The brake and encoder at the rear of a servo motor need a cover against foam dust and knocks. It must come off without disturbing the brake.

- Datum: the rear face of the motor's end shield, and the shaft's axis.
- Under the cover: a brake 126 mm across and 32 mm high; an encoder 56 mm across up to 35 mm and 40 mm across up to 46 mm; a turning collar of 16 mm up to 52 mm; and the 10 mm shaft end up to 56 mm.
- A lead hole in the shield reaches out to radius 76 and must be covered.
- Threads: four M6 on a 178 mm circle. The heads are 10 mm across. Between them lie sunk screws, 1 mm below the face, in 11 mm counterbores on the same circle.
- The shield is 190 mm square, with a channel at each corner that cuts it back to radius 93. The motor's fixing screws begin at radius 98.
- No load. 300 a year.

Everything under this cover is round, so it is spun from 2 mm 5052 sheet, which forms well, then drilled and painted. At 300 a year a spinning former is enough, and no press tool is needed.

The main drum is 163 mm across. Its inside radius of 79.5 mm takes in the lead hole at 76, and its outside leaves the M6 heads, which begin at radius 84, room to seat on the rim. It is 56 mm high, or 54 mm inside, which clears the encoder's body by 8 mm.

Only the thin shaft end stands higher. A central nub, 45 mm across and 22 mm high, covers it with 20 mm to spare, so the whole drum need not grow. The flat rim is 190 mm across. It seals on the shield with a film of flange sealant, lies over the sunk screws and stays 3 mm inside the motor's fixing screws. The film is needed: the sunk screws' counterbores reach radius 94.5, so only 0.5 mm of the rim touches the shield outside them. All bends have at least 2 mm inside radius, one sheet thickness.

CAD program (CadQuery, mm):

```python
"""Main motor cap."""

import cadquery as cq

CLEARANCE = {3: 3.4, 4: 4.5, 5: 5.5, 6: 6.6, 8: 9, 10: 11, 12: 13.5, 16: 17.5, 20: 22}
TIE_ANGLE = 25
CAP_T = 2
CAP_BEND = 2

square = 190
d, high, nub_d, nub = 163, 56, 45, 22  # diameter, height, and the same of its nub
tie = 6
tie_circle = 178

r, nub_r, top = d / 2, nub_d / 2, high + nub
small, large = CAP_BEND, CAP_BEND + CAP_T
shoulder = large + 2

# The cap from its rim to the nub over the shaft's end, outside and then inside.
cap = (
    cq.Workplane("XZ")
    .moveTo(square / 2, CAP_T)
    .lineTo(r + small, CAP_T)
    .tangentArcPoint((-small, small))
    .lineTo(r, high - shoulder)
    .tangentArcPoint((-shoulder, shoulder))
    .lineTo(nub_r + small, high)
    .tangentArcPoint((-small, small))
    .lineTo(nub_r, top - large)
    .tangentArcPoint((-large, large))
    .lineTo(0, top)
    .lineTo(0, top - CAP_T)
    .lineTo(nub_r - CAP_T - small, top - CAP_T)
    .tangentArcPoint((small, -small))
    .lineTo(nub_r - CAP_T, high - CAP_T + large)
    .tangentArcPoint((large, -large))
    .lineTo(r - CAP_T - large, high - CAP_T)
    .tangentArcPoint((large, -large))
    .lineTo(r - CAP_T, large)
    .tangentArcPoint((large, -large))
    .lineTo(square / 2, 0)
    .close()
    .revolve(360, (0, 0), (0, 1))
)

cap_holes = (
    cq.Workplane("XY")
    .polarArray(tie_circle / 2, -TIE_ANGLE, 360, 4)
    .circle(CLEARANCE[tie] / 2)
    .extrude(CAP_T)
)

result = cap.cut(cap_holes)
```
